A finger on the roof of a toy quadcopter must work a switch deep inside, through a cap on the switch's round stem. The stem is 3 mm in diameter and moves down 0.25 mm at 1.6 N; measured from its top, the roof's outer face is about 2 mm higher, and the roof's guide collar, bored 5.5 mm, has its lower edge 1.3 mm below. The collar comes down over the cap when the body is closed, and the cap must never fall out, even if it works loose from the stem. One goes on each of 200,000 craft a year.

The cap has to be captive, nearly flush and free to slide. A round ABS moulding does this without another fastener.

Its 2.96 mm bore presses on the 3 mm stem down to a floor, so the stem sets the height and the finger's force goes straight into it. A 0.3 mm chamfer starts the press.

The visible part is 5 mm across, which leaves about 0.25 mm all round in the collar. It ends 2.1 mm above the stem's top, level with the roof.

Below the collar a flange, 7.2 mm across and 1.2 mm thick, is too wide for the bore and keeps the cap in. It rests 0.5 mm under the collar, so it does not hold the switch down. The mould parts and gates at this flange, out of sight.

CAD program (OpenSCAD, mm):

```openscad
// Power button. A cap, pressed on the switch's stem down to its floor; the upper shell's collar comes down over it and keeps its flange in. z = 0 is the cap's underside, 3 mm below the stem's top.

$fn = 96;

DRAFT = 0.7;  // upright walls lean
LEAN = tan(DRAFT);
PRESS = 0.04;
LEAD_IN = 0.3;
BOARD_T = 0.8;
BOARD_Z = 18;
BOARD_TOP = BOARD_Z + BOARD_T;
BUTTON_D = 5;
BUTTON_FOOT = 35.8;
BUTTON_TOP = 40.9;
BUTTON_FLANGE_D = 7.2;
BUTTON_FLANGE_T = 1.2;
PLUNGER_D = 3;
SWITCH_TOP = 20;

bore = (PLUNGER_D - PRESS) / 2;
floor = BOARD_TOP + SWITCH_TOP - BUTTON_FOOT;
top = BUTTON_TOP - BUTTON_FOOT;
radius = BUTTON_D / 2;

module button() {
    rotate_extrude()
        polygon([
            [0, floor],
            [bore, floor],
            [bore, LEAD_IN],
            [bore + LEAD_IN, 0],
            [BUTTON_FLANGE_D / 2, 0],
            [BUTTON_FLANGE_D / 2, BUTTON_FLANGE_T],
            [radius, BUTTON_FLANGE_T],
            [radius - top * LEAN, top - LEAD_IN],
            [radius - top * LEAN - LEAD_IN, top],
            [0, top]
        ]);
}

button();
```
